This plate carries one motor at the end of a drone's arm. We use 12,000 a year, outdoors in dry weather.

Take the motor's axis as datum, with x pointing outward along the arm. The arm is a 12 mm square tube that ends at x = −15. The plate lies against its underside and shares its M3 bolts at x = −60 and −20.

The motor's 27.8 mm base stands on top, with M3 threads at (±8, 0) and (0, ±9.5). Its shaft end, with a 6 mm clip, reaches 1.8 mm below the base. A second plate 12 mm higher is tied to this one by three M3 bolts in 6 mm spacers, at 21 mm radius and 0°, 98° and −98°.

The motor pulls up with 9.3 N and twists with 0.16 N m. When the drone is stowed, an identical mount parks with its axis 52 mm away, so keep the head within 26 mm of the axis.

A flat piece that joins nine bolts needs no forming, so it is routed from 1.5 mm phenolic laminate.

The head is a 40 mm disc with three 8 mm ears for the spacer bolts. The ears reach 25 mm from the axis, inside the 26 mm allowed. The tail widens from 15 mm at its inner end to 23 mm near the motor, so it covers the 12 mm tube and is broadest where the bending is greatest. Corners of 4 mm blend the ears and tail into the disc.

At the tube's end the moment is 9.3 × 15 = 140 N mm. The plate is 26.5 mm wide there, so alone it would see 140 × 6 / (26.5 × 1.5²) = 14 MPa. The upper plate takes a share of that.

A 9 mm centre hole clears the clip by 1.5 mm all round. All bolt holes are 3.2 mm. A 26 × 5 mm slot lies between the two tube bolts.

CAD program (CadQuery, mm):

```python
"""Motor plate."""

import math
import cadquery as cq

M3_CLEAR = 3.2
PLATE_T = 1.5
MOTOR_R = 350
TIP_BOLTS = (290, 330)
MOUNT_ROOT, MOUNT_ROOT_W, MOUNT_NECK, MOUNT_NECK_W = -64, 15, -10, 23
MOUNT_RING_D = 40
EAR_R, EAR_D, EAR_ANGLES = 21, 8, (0, 98, -98)
MOUNT_SLOT, MOUNT_SLOT_X = (26, 5), -40
SHAFT_CLEAR_D = 9
MOTOR_SCREWS = [(8, 0), (0, 9.5), (-8, 0), (0, -9.5)]  # the 16 x 19 mm cross of 22 mm outrunners


def polar(r, angle):
    return r * math.cos(math.radians(angle)), r * math.sin(math.radians(angle))


def mount_outline():
    """What both plates of a motor mount share: a tapered tail on the tube and a round head with three ears."""
    ears = [polar(EAR_R, a) for a in EAR_ANGLES]
    plan = cq.Workplane("XY").circle(MOUNT_RING_D / 2).extrude(PLATE_T)
    ear = cq.Workplane("XY").center(EAR_R, 0).circle(EAR_D / 2).extrude(PLATE_T)
    for a in EAR_ANGLES:
        plan = plan.union(ear.rotate((0, 0, 0), (0, 0, 1), a))
    tail = (
        cq.Workplane("XY")
        .polyline([
            (MOUNT_ROOT, -MOUNT_ROOT_W / 2),
            (MOUNT_NECK, -MOUNT_NECK_W / 2),
            (MOUNT_NECK, MOUNT_NECK_W / 2),
            (MOUNT_ROOT, MOUNT_ROOT_W / 2),
        ])
        .close()
        .extrude(PLATE_T)
    )
    plan = plan.union(tail)
    plan = (
        plan.edges("|Z")
        .filter(lambda e: abs(math.hypot(e.Center().x, e.Center().y) - MOUNT_RING_D / 2) < 0.01)
        .fillet(4)
    )
    plan = plan.edges("|Z").edges("<X").fillet(1.5)
    return (
        plan.faces(">Z").workplane(origin=(0, 0, 0))
        .pushPoints(ears + [(r - MOTOR_R, 0) for r in TIP_BOLTS])
        .hole(M3_CLEAR)
        .cut(cq.Workplane("XY").center(MOUNT_SLOT_X, 0).slot2D(*MOUNT_SLOT).extrude(PLATE_T))
    )


plate = (
    mount_outline()
    .faces(">Z").workplane(origin=(0, 0, 0))
    .hole(SHAFT_CLEAR_D)
    .faces(">Z").workplane(origin=(0, 0, 0))
    .pushPoints(MOTOR_SCREWS)
    .hole(M3_CLEAR)
)

result = plate
```
